- Two identical pads in each small toy aircraft: one between the battery and the floor of its bay, one between the battery and the circuit board above.
- The lower pad holds the 10.5 g battery, with the bay's walls 0.2 mm away as a backstop. In a hard fall it may push with about 35 N along the floor.
- The upper pad keeps the soft pouch off the board's solder joints.
- Battery: 32 x 20.5 x 7.5 mm. Its long edges are rounded by 1.5 mm, and the last 4 mm of its length is 3.5 mm lower on top.
- Floor to the board's underside: 10.4 mm. Parts under the board need 1.5 mm of that.
- Dry, indoors, warm from the battery.
- 200,000 pads a year.

Height comes first: 10.4 - 7.5 - 1.5 leaves 1.4 mm for two pads. At 0.5 mm each they fit, with 0.4 mm over for a swollen or tilted cell.

Double-sided foam tape holds the pouch without pressing on it at any one point, and a steel-rule die cuts it in one stroke. The battery's flat top is 28 x 17.5 mm, once the low end and the rounded edges are taken off. A pad of 26 x 17 mm stays on that flat, so one size serves above and below. The 1.5 mm corner radii leave no sharp corner to peel.

The area is about 440 mm², so 35 N shears the adhesive at 0.08 MPa; the chosen tape is to be tested warm. The upper pad keeps its liner on the board's side.

The model, in FreeCAD:

```python
"""Cell pad."""

import FreeCAD as App
import Part
from FreeCAD import Vector

PAD_SIZE = (26, 17, 0.5)
PAD_CORNER = 1.5

length, width, thickness = PAD_SIZE
pad = Part.makeBox(length, width, thickness, Vector(-length / 2, -width / 2, 0))
corners = [
    e for e in pad.Edges
    if abs(e.BoundBox.ZLength - thickness) < 1e-3
]
result = pad.makeFillet(PAD_CORNER, corners)

Part.show(result)
```
